A drum pad's mesh needs a stiff border by which it can be drawn down. The mesh is 1 mm thick and arrives as a skirt sloping outward at 20 degrees: it covers radii 84.7 to 85.8 mm at a height of 45 mm above the pad's underside, and 86.5 to 87.6 mm at 40, where it ends. It must be held there for good against 2.4 N per mm of edge. A hoop presses down from above at height 45, on everything outside radius 86.8, and surrounds the border at radius 90.1. Inside stands a fixed wall of 81.7 mm radius. The border travels 7 mm downward, to ribs at height 31. Yearly quantity: 60,000.

The skirt has to be gripped along its whole length, and a trough filled with epoxy does that without clamps or stitches. I make the trough from an aluminium channel, 6063-T6, 6.5 mm wide and 7 mm high, open upward. It is extruded, rolled to a hoop while soft and then aged.

The legs are 1 mm thick at the foot and 1.4 mm at the mouth. The hollow thus narrows upward, and the cured resin is keyed in and cannot be drawn out by the mesh. The mouth is still 3.7 mm wide, enough for the sloping skirt.

An inner radius of 83 mm clears the wall by 1.3 mm all the way down. The hoop bears on the top of the outer leg, whose 89.5 mm radius leaves 0.6 mm of play around it. The ends meet in a butt joint that only the potting bridges; that saves a weld, and it is the spot to watch in a pull test.

The model, in FreeCAD:

```python
"""Head ring. Rolled to a butt joint, which the potting bridges; it is drawn closed."""

import FreeCAD as App
import Part
from FreeCAD import Vector

RING_R, RING_W, RING_Z, RING_H = 83, 6.5, 38, 7  # aluminium channel
RING_T, RING_LIP = 1, 1.4  # its legs thicken upward and key the potting

RING_HOLLOW = [(RING_W - RING_LIP, RING_H), (RING_W - RING_T, RING_T), (RING_T, RING_T), (RING_LIP, RING_H)]
RING_SECTION = [(0, RING_H), (0, 0), (RING_W, 0), (RING_W, RING_H), *RING_HOLLOW]
corners = [Vector(RING_R + r, 0, RING_Z + z) for r, z in RING_SECTION]
arc = 360

section = Part.Face(Part.makePolygon(corners + corners[:1]))
result = section.revolve(Vector(0, 0, 0), Vector(0, 0, 1), arc)
Part.show(result)
```
